On a mixer's control panel, one key gives short bursts of mixing. The finger presses it through a clear film that lies unbroken over it. Datum: the film's underside as z = 0, depth negative; mm.

- Panel: 2.5 thick, with a hole 14 across at the back, slightly wider at the front.
- Switch behind it: round stem 3.5 across, end at z -1.5, body top at z -6. It travels 0.25.
- The key must stay in place when the panel is turned over, and must not hold the switch down at rest.
- Pressing force: about 4 N, sometimes near the edge.
- The film keeps liquid out.
- Visible through the film, so the face must be clean.
- Quantity: 3,000 a year.

A cap on the switch's own stem needs no guide or spring of its own. It is moulded in ABS, gated at the lower rim where the mark is hidden, so the face stays clean.

At 13.5 mm across it leaves 0.25 mm all round at the hole's narrow end. The face stops 0.1 mm under the film, so the film does not press the switch at rest.

The skirt reaches 3.5 mm deep, 1 mm past the panel's back, so a tilted key cannot catch its lower edge in the hole. The skirt is 1.2 mm thick at the rim and the top 1.4 mm, nearly even, to avoid sink marks.

Inside, a hub of about 5.2 mm has a 3.44 mm bore, tight on the 3.5 mm stem over 2.6 mm. It ends 1.9 mm above the switch's body, well clear of the 0.25 mm travel.

CAD program (FreeCAD, mm):

```python
"""Pulse key."""

import FreeCAD as App
import Part
from FreeCAD import Vector

PANEL_T = 2.5
KEY_D = 13.5
TACT_H = 8
STANDOFF = 7
KEY_TOP = -0.1
KEY_ROOF = -1.5
KEY_BACK = -3.5
BOARD_Z = -PANEL_T - STANDOFF

r, stem = KEY_D / 2, BOARD_Z + TACT_H

# Half section of (radius, z) points, revolved about Z
section = [
    (0, KEY_TOP),
    (r - 0.4, KEY_TOP),
    (r - 0.05, KEY_TOP - 0.4),
    (r, KEY_BACK),
    (r - 1.2, KEY_BACK),
    (r - 1.3, KEY_ROOF),
    (2.65, KEY_ROOF),
    (2.6, stem - 2.6),
    (0, stem - 2.6),
]
points = [Vector(x, 0, z) for x, z in section]
profile = Part.Face(Part.makePolygon(points + points[:1]))
part = profile.revolve(Vector(0, 0, 0), Vector(0, 0, 1), 360)

roof_edges = [
    e for e in part.Edges
    if isinstance(e.Curve, Part.Circle) and abs(e.CenterOfMass.z - KEY_ROOF) < 0.1
]
part = part.makeFillet(0.35, roof_edges)

part = part.cut(Part.makeCylinder(3.44 / 2, 2.6, Vector(0, 0, stem - 2.6)))  # tight on a stem of 3.5

result = part
Part.show(result)
```
